- The front half of a telescoping control bar in a prosthetic middle finger. It holds the top of the middle joint's block, so that the block turns as the finger bends.
- Datum: rear pivot axis; x along the line to the front pivot, y toward the little finger.
- Rear half: a sleeve at y -13.3 with a 2.6 mm round bore, open at x 17 and with its floor at x 6. An M2.5 screw with a 1.45 mm dog enters from below at x 14.6. Allow two longer settings, in steps of 2.5 mm.
- Front pivot: x 41.3. The block is 7.5 mm wide about y 0 and holds a 2.02 × 12 mm dowel that passes through it.
- The stump and its holder fill the room from y -9.1 to 13.5, behind the block.
- Load: about 240 N of push in a hard grip.
- Washed daily. 150 needed a year.

The bar has to run beside the stump and still hold the block on both sides, so it turns inward ahead of the stump and ends in a stirrup.

Bar and stirrup are milled as one piece from pre-hardened 420 stainless, then passivated. Seen from the side the bar is straight from pivot to pivot, so the 240 N push does not bend it up or down. The inward turn does load it sideways, and that corner is the place to watch in a test.

The rear end is a 2.55 mm round spigot, from x 6.5 to 17.3, which slides in the 2.6 mm bore. Three shallow holes underneath, at x 14.6, 12.1 and 9.6, take the dog. Ahead of the spigot the section is 2.6 × 2.7 mm.

The stirrup's gap is 7.7 mm, 0.1 mm a side over the block. A 3 mm thick bridge joins its two sides. The pivot hole is reamed 2.05 mm to turn on the dowel. It is blind on the bar's side, so the dowel cannot wander out that way.

The model, in OpenSCAD:

```openscad
// Middle lower bar.

$fn = 96;
eps = 0.01;

PIVOT = 2.0;  // the block's reamed hole
PIVOT_PLAY = 0.03;  // the play of this bar's hole on the dowel
PIN_PRESS = 0.02;
DOWEL = PIVOT + PIN_PRESS;  // bought over size, so that it presses into the block's hole
ON_DOWEL = DOWEL + PIVOT_PLAY;  // an eye that turns on one
SIDE_PLAY = 0.05;  // each side of an eye in its fork
RUNNING = 0.05;  // a spigot is this much under the bore that it slides in
DOG = 1.5;
DOG_DEEP = 0.7;
SETTINGS = [0, 2.5, 5];
INSIDE_WIDE = 1.6;
INSIDE_DEEP = 2.1;
LEAD_IN = 0.2;
DRILL_POINT = 140;
THROUGH = 40;
LOWER_PIVOT = [0, -4.5];
FIRST_LONG = 45.5;
STIRRUP_PIVOT = [-5, 3.5];
LOWER_Y = 13.3;
ROD = 2.6;
LOWER_SET_X = 14.6;
NOSE_THICK = 3.6;
BAR_LOW = -ROD / 2;
BAR_TOP = 1.4;
SPIGOT = [6.5, 17.3];
STIRRUP_ARM = 1.6;
STIRRUP_EAR_R = 1.9;
STIRRUP_HOLE_DEEP = 12.5;
BRIDGE_X = [-5.3, -2.3];
BRIDGE_CHAMFER = 2.6;
CRANK_R = 7;
// where the bar's two edges turn inward
CRANK_OUT = [8, -3.3];
CRANK_IN = [-5.5, -2, 7.6];
CENTRING_FLANGE_THICK = 0.3;
BLOCK_IN = NOSE_THICK / 2 + CENTRING_FLANGE_THICK + SIDE_PLAY;
BLOCK_WALL = 1.6;
BLOCK_OUT = BLOCK_IN + BLOCK_WALL;
STIRRUP_IN = BLOCK_OUT + 2 * SIDE_PLAY;
STIRRUP_OUT = STIRRUP_IN + STIRRUP_ARM;

// From the lower pivot to the stirrup's.
long = norm(STIRRUP_PIVOT + [FIRST_LONG, 0] - LOWER_PIVOT);
spigot = ROD - RUNNING;


function dir(a) = [cos(a), sin(a)];

// A circle that an outline wraps round.
function wrap(x, y, r) = [x, y, r, true];
function wraps(n) = len(n) > 3;
function wrap_r(n) = wraps(n) ? n[2] : 0;

// The heading of the straight run from one node to the next.
function way(a, b) =
    let (run = [b[0] - a[0], b[1] - a[1]])
    atan2(run[1], run[0]) - asin((wrap_r(b) - wrap_r(a)) / norm(run));

function arc(centre, r, from, turn) =
    let (steps = max(1, ceil(abs(turn) / 360 * $fn)))
    [for (i = [0:steps]) centre + r * dir(from + turn * i / steps)];

function node_points(n, come, go) =
    let (at = [n[0], n[1]])
    len(n) == 2 ? [at] :
    wraps(n) ? arc(at, n[2], come - 90, (go - come + 720) % 360) :
    let (
        turn = (go - come + 900) % 360 - 180,
        side = sign(turn),
        lead = n[2] * tan(abs(turn) / 2),
        centre = at - lead * dir(come) + side * n[2] * dir(come + 90)
    )
    arc(centre, n[2], come - side * 90, turn);

// A face bounded counterclockwise by corners [x, y], rounded corners [x, y, r] and wrapped circles.
module outline(nodes) {
    count = len(nodes);
    polygon([
        for (k = [0:count - 1])
            let (
                before = nodes[(k + count - 1) % count],
                after = nodes[(k + 1) % count]
            )
            each node_points(nodes[k], way(before, nodes[k]), way(nodes[k], after))
    ]);
}

// A blind hole up from the origin, with a lead-in and the drill's point.
module bore(d, depth, lead_in) {
    r = d / 2;
    rotate_extrude()
        polygon([
            [0, -eps], [r + lead_in, -eps], [r + lead_in, 0], [r, lead_in],
            [r, depth], [0, depth + r / tan(DRILL_POINT / 2)]
        ]);
}

// The bar runs beside the stump and turns inward to a stirrup, which straddles the pivot block.
module lower_bar_plan() {
    back = BRIDGE_X[0];
    front = BRIDGE_X[1];
    inner = LOWER_Y - ROD / 2;
    outer = LOWER_Y + ROD / 2;
    tip = long + STIRRUP_EAR_R;
    outline([
        [tip, -STIRRUP_OUT],
        [tip, -STIRRUP_IN],
        [long + front, -STIRRUP_IN],
        [long + front, STIRRUP_IN],
        [tip, STIRRUP_IN],
        [tip, CRANK_OUT[0], 4],
        [long + CRANK_OUT[1], outer, CRANK_R],
        [SPIGOT[1], outer],
        [SPIGOT[1], inner],
        [long + CRANK_IN[0], inner, 4],
        [long + CRANK_IN[1], CRANK_IN[2], INSIDE_WIDE],
        [long + back, STIRRUP_IN + 0.7, 1.5],
        [long + back, BRIDGE_CHAMFER - STIRRUP_OUT, 1.5],
        [long + back + BRIDGE_CHAMFER, -STIRRUP_OUT, 1]
    ]);
}

module lower_bar_side() {
    outline([
        [SPIGOT[1], BAR_LOW],
        [long + BRIDGE_X[1] - 0.4, BAR_LOW, INSIDE_DEEP],
        wrap(long, 0, STIRRUP_EAR_R),
        [long + BRIDGE_X[0], BAR_TOP],
        [SPIGOT[1], BAR_TOP]
    ]);
}

module spigot_rod() {
    translate([SPIGOT[0], LOWER_Y, 0])
        rotate([0, 90, 0])
            rotate_extrude()
                polygon([
                    [0, 0], [spigot / 2 - LEAD_IN, 0], [spigot / 2, LEAD_IN],
                    [spigot / 2, SPIGOT[1] - SPIGOT[0] + eps],
                    [0, SPIGOT[1] - SPIGOT[0] + eps]
                ]);
}

module bar() {
    difference() {
        union() {
            intersection() {
                linear_extrude(2 * THROUGH, center = true)
                    lower_bar_plan();
                rotate([90, 0, 0])
                    linear_extrude(2 * THROUGH, center = true)
                        lower_bar_side();
            }
            spigot_rod();
        }
        translate([long, -STIRRUP_OUT, 0])
            rotate([-90, 0, 0])
                bore(ON_DOWEL, STIRRUP_HOLE_DEEP, LEAD_IN);
        for (setting = SETTINGS)
            translate([LOWER_SET_X - setting, LOWER_Y, BAR_LOW])
                cylinder(d = DOG, h = DOG_DEEP);
    }
}

// each finger's bars run on the side away from the other
mirror([0, 1, 0])
    bar();
```
